Please design the rear closure of a small air-driven vane actuator. Measure everything rearward from its joint face with the main body.

- Main body: recess 33 mm across and 2 deep; O-ring groove out to 25.3 mm; M2.5 threads on a 28.8 mm circle at 30, 150 and 270 degrees.
- Vane chamber: 21.4 mm bore, floor at 8.5, corner radius 1.5.
- Shaft: 5 mm, in a 13 × 5 × 4 ball bearing, sealed by a 5 × 1 O-ring and a backup ring 6.5 mm across and 0.5 thick.
- Two 2 mm dowels at radius 8.3, at 50 and 130 degrees, ending at 10.
- Sensor cover: bore 16.3 mm, front face at 12; three feet 5.8 mm wide, seated at 8 on the same circle at 90, 210 and 330 degrees, with M2.5 screws.
- A magnet carrier turns from 15.3 on.

Proof pressure is 1.05 MPa. The bearing takes 72 N and the dowels 37 N together. Oil mist; 4,000 a year.

Almost every interface is round and shares one axis, so this is a turned part in 6061-T6, then notched, drilled and anodised. The outside is 32.96 mm, a close slide in the 33 mm recess.

Proof pressure pushes it off with 503 mm² × 1.05 MPa = 528 N, or 176 N a screw. The three screws sit in notches 7 mm wide. Three more notches, 6 mm wide, take the cover's feet. All are cut to 8 mm from the joint, and at their roots 0.9 mm of metal is left beside the chamber's round corner. 

A 16 mm boss leaves 1.5 mm round the bearing and ends at 15 mm, just clear of the magnet carrier. The bearing's seat is 0.01 mm under size for a press fit. Ahead of it a 6.7 mm gland squeezes the O-ring by about 15 %.

The dowel holes are 2.03 mm, so the closure slides on. A 15 degree lead-in at the chamber's mouth lets the seals enter uncut.

CAD program (build123d, mm):

```python
"""Rear body. Closes the chamber. Three notches take its own screws, three the sensor cover's feet.

The joint face lies at z = 0 and Z runs forward, so what lies rearward of the joint has a negative z.
"""

from collections import namedtuple
from math import cos, radians, sin, tan
from build123d import *

Drilling = namedtuple("Drilling", "d depth drill drill_depth mouth pitch", defaults=[0])
DRILL_POINT = 140
EDGE = 0.3
PRESS = 0.01
SLIP = 0.03
DRAFT = 0.6
CHAMBER_D, CHAMBER_REAR_Z, CHAMBER_FRONT_Z = 21.4, -8.5, 6
CHAMBER_L = CHAMBER_FRONT_Z - CHAMBER_REAR_Z
CHAMBER_MID_Z = (CHAMBER_FRONT_Z + CHAMBER_REAR_Z) / 2
CHAMBER_CORNER = 1.5
MOUTH_L, MOUTH_ANGLE = 0.4, 15  # the seals' lead-in in each half: half as deep as their squeeze, so they still press at the joint
SHAFT_HOLE_D, LIP_L, GLAND_D = 5.2, 0.7, 6.7
SEAT_OFFSET, SEAT_RELIEF_D, SEAT_RELIEF = 2.5, 10, 0.2
Bearing = namedtuple("Bearing", "bore outside width inner_rim outer_rim")
SHAFT_BEARING = Bearing(5, 13, 4, 7.6, 8.1)
REAR_D, REAR_Z, REAR_PLAY = 33, -12, 0.04
BOSS_D = 16
BOSS_Z = CHAMBER_REAR_Z - SEAT_OFFSET - SHAFT_BEARING.width
BOLT_PCD, NOTCH_ROOT_D, NOTCH_Z = 28.8, 22.8, -8
BOLT_ANGLE, FOOT_ANGLE, BOLT_NOTCH_W, FOOT_NOTCH_W = 30, 90, 7, 6
BOLT_HOLE = Drilling(2.7, 8.5, 2.7, 8.5, 0)
FOOT_HOLE = Drilling(2.5, 5.5, 2.05, 6.5, 2.7, 0.45)
DOWEL_R = 8.3
DOWEL_ANGLE = 40
DOWEL_HOLE = Drilling(2, 4, 1.8, 4.7, 2.4)
DOWEL_SLIP_HOLE = Drilling(DOWEL_HOLE.d + SLIP, 1.8, 1.8, 2.3, 2.5)  # reamed, since the two dowels bear here with 37 N together


def polar(radius, angle):
    return radius * cos(radians(angle)), radius * sin(radians(angle))


def bolt_circle(diameter, count, first):
    return [polar(diameter / 2, first + k * 360 / count) for k in range(count)]


def lean(length, angle=DRAFT):
    return length * tan(radians(angle))


def bevelled(corners):
    """A turned profile as (radius, z), from corners (diameter, z) or (diameter, z, chamfer)."""
    spots = [Vector(corner[0] / 2, corner[1]) for corner in corners]
    points = []
    for k, (corner, spot) in enumerate(zip(corners, spots)):
        points += [spot + (spots[k + side] - spot).normalized() * corner[2] for side in (-1, 1)] if corner[2:] else [spot]
    return [(point.X, point.Y) for point in points]


def outline(points, plane=Plane.XZ):
    return plane * Face(Wire.make_polygon(points))


def hole_shape(hole):
    """What countersink, drill and tap or reamer take out of a face at z = 0."""
    r, tip = hole.d / 2, hole.drill / 2 / tan(radians(DRILL_POINT / 2))
    over = EDGE / 2
    points = [(0, over), (hole.mouth / 2 + over, over), (r, r - hole.mouth / 2)] if hole.mouth > hole.d else [(0, 0), (r, 0)]
    if hole.drill < hole.d:
        points += [(r, -hole.depth), (hole.drill / 2, -hole.depth)]
    points += [(hole.drill / 2, -hole.drill_depth), (0, -hole.drill_depth - tip)]
    return Solid.revolve(outline(points), 360, Axis.Z)


def drill(hole, spots, outward=(0, 0, 1)):
    with Locations(*[Plane(spot, z_dir=outward) for spot in spots]):
        add(hole_shape(hole), mode=Mode.SUBTRACT)


def at_z(spots, z):
    return [(x, y, z) for x, y in spots]


def gland(floor_z, way):
    """The bottom of an O-ring's gland behind a floor of the chamber."""
    return [(d, floor_z + way * LIP_L) for d in (GLAND_D, SHAFT_HOLE_D)]


def bearing_seat():
    """Bearing seat, relief and gland in the rear body, from the outside in."""
    seat_d, seat_z = SHAFT_BEARING.outside - PRESS, CHAMBER_REAR_Z - SEAT_OFFSET  # N7
    return [(seat_d, BOSS_Z, EDGE), (seat_d, seat_z), (SEAT_RELIEF_D, seat_z), (SEAT_RELIEF_D, seat_z + SEAT_RELIEF),
            (GLAND_D, seat_z + SEAT_RELIEF, EDGE), *gland(CHAMBER_REAR_Z, -1)]


def chamber_mouth(way):
    """The lead-in of the body's (1) or the rear body's (-1) half of the chamber, as (radius, z)."""
    return [(CHAMBER_D / 2 + lean(MOUTH_L, MOUTH_ANGLE), 0), (CHAMBER_D / 2, way * MOUTH_L)]


def chamber_shape(grow=0):
    with BuildPart() as chamber:
        with Locations((0, 0, CHAMBER_MID_Z)):
            Cylinder(CHAMBER_D / 2 + grow, CHAMBER_L + 2 * grow)
        fillet(chamber.edges().filter_by(GeomType.CIRCLE), CHAMBER_CORNER + grow)
    return chamber.part


REARWARD = (0, 0, -1)
BOLT_SPOTS, FOOT_SPOTS = bolt_circle(BOLT_PCD, 3, BOLT_ANGLE), bolt_circle(BOLT_PCD, 3, FOOT_ANGLE)
DOWEL_SPOTS = [polar(DOWEL_R, 90 + side * DOWEL_ANGLE) for side in (-1, 1)]
REAR_BODY_FRONT = bevelled([(0, 0), (REAR_D - REAR_PLAY, 0, EDGE), (REAR_D - REAR_PLAY, REAR_Z + EDGE)])[1:]
REAR_BODY_BACK = bevelled([(0, BOSS_Z), (BOSS_D, BOSS_Z, EDGE), (BOSS_D, REAR_Z), (REAR_D - REAR_PLAY, REAR_Z, EDGE),
                           (REAR_D - REAR_PLAY, 0)])[1:-1]
REAR_BODY_BORE = bevelled([(BOSS_D, BOSS_Z), *bearing_seat()])[1:]


def to_axis(profile):
    """A turned profile, closed along the axis."""
    points = [(0, profile[0][1]), *profile]
    return outline(points + [(0, profile[-1][1])] if profile[-1][0] else points)


chamber = chamber_shape()
with BuildPart() as rear:
    revolve(to_axis(REAR_BODY_FRONT[:-1] + REAR_BODY_BACK[::-1]), Axis.Z)
    for profile in (REAR_BODY_BORE, chamber_mouth(-1)):
        revolve(to_axis(profile), Axis.Z, mode=Mode.SUBTRACT)
    add(chamber, mode=Mode.SUBTRACT)
    Hole(SHAFT_HOLE_D / 2)
    with BuildSketch(Plane.XY.offset(NOTCH_Z)):
        for width, first in ((BOLT_NOTCH_W, BOLT_ANGLE), (FOOT_NOTCH_W, FOOT_ANGLE)):
            with PolarLocations(NOTCH_ROOT_D / 2 + width, 3, first):
                SlotCenterToCenter(width, width)
    extrude(amount=REAR_Z - NOTCH_Z, mode=Mode.SUBTRACT)
    drill(BOLT_HOLE, at_z(BOLT_SPOTS, NOTCH_Z), REARWARD)
    drill(FOOT_HOLE, at_z(FOOT_SPOTS, NOTCH_Z), REARWARD)
    drill(DOWEL_SLIP_HOLE, at_z(DOWEL_SPOTS, CHAMBER_REAR_Z))

result = rear.part
```
